This piece ends the rod of a small electric cylinder, and the buyer's load screws onto it.

- The rod is 30 mm across. Its end has an M24 x 1.5 thread, 32 mm deep, followed by a 3 mm relief. The piece must seat on the rod's end face.
- The buyer's part has an M24 x 2 thread and needs 40 to 50 mm of stud.
- A common open spanner must hold the piece while the load is tightened.
- For a seal change, the front cap with its 30 mm bush slides off over the piece, which stays on the rod.
- It carries 10 kN, push and pull.
- It is always outside the seals, in dust and oil mist, and may not be painted.
- Yearly need: 300.

An unpainted piece outside the seals calls for stainless steel. I take 303, which cuts freely, and turn both threads and the collar from bar.

The plug is 30 mm long in a 32 mm thread, so the collar seats on the rod before the plug reaches the end. A 3 mm relief at its root lets it screw fully home.

The collar is 29.9 mm across, just under the rod, so bush and wiper slide over it. Two flats, 27 mm apart and 16 mm long, are milled into it for a standard spanner. They lie inside the collar's diameter and do not hinder the cap.

The front stud is M24 x 2 and 50 mm long, with a relief 4 mm long and 21 mm across at its root. That is the weakest section: 10,000 / 346 mm² = 29 MPa. A 1.5 mm chamfer starts the buyer's thread.

The model, in CadQuery:

```python
"""Flatted stud."""

import cadquery as cq

LEAD_IN = 1
SPIGOT_PLAY = 0.1
RELIEF, RELIEF_DEPTH = 3, 1.2  # relief grooves of the fine threads
ROD = 30
END_THREAD = 24
END_LENGTH = 30
STUD_C = 24
STUD_C_L = 50
STUD_C_NECK = 21
STUD_C_RELIEF = 4
STUD_C_CHAMFER = 1.5
FLATS_L = 16
FLATS_AF = 27

d, tip = ROD - SPIGOT_PLAY, FLATS_L + STUD_C_L
neck = END_THREAD - 2 * RELIEF_DEPTH

# Half section of the round piece, (radius, z)
profile = [
    (0, tip),
    (STUD_C / 2 - STUD_C_CHAMFER, tip),
    (STUD_C / 2, tip - STUD_C_CHAMFER),
    (STUD_C / 2, FLATS_L + STUD_C_RELIEF),
    (STUD_C_NECK / 2, FLATS_L + STUD_C_RELIEF),
    (STUD_C_NECK / 2, FLATS_L),
    (d / 2 - LEAD_IN, FLATS_L),
    (d / 2, FLATS_L - LEAD_IN),
    (d / 2, 0),
    # a fine thread that stands behind z = 0, from its relief to its end
    (neck / 2, 0),
    (neck / 2, -RELIEF),
    (END_THREAD / 2, -RELIEF),
    (END_THREAD / 2, -END_LENGTH + RELIEF_DEPTH),
    (END_THREAD / 2 - RELIEF_DEPTH, -END_LENGTH),
    (0, -END_LENGTH),
]
stud = cq.Workplane("XZ").polyline(profile).close().revolve(360, (0, 0), (0, 1))

flat_x = (FLATS_AF + d) / 2
flats = (
    cq.Workplane("XY")
    .pushPoints([(flat_x, 0), (-flat_x, 0)])
    .rect(d, d)
    .extrude(FLATS_L)
)

result = stud.cut(flats)
```
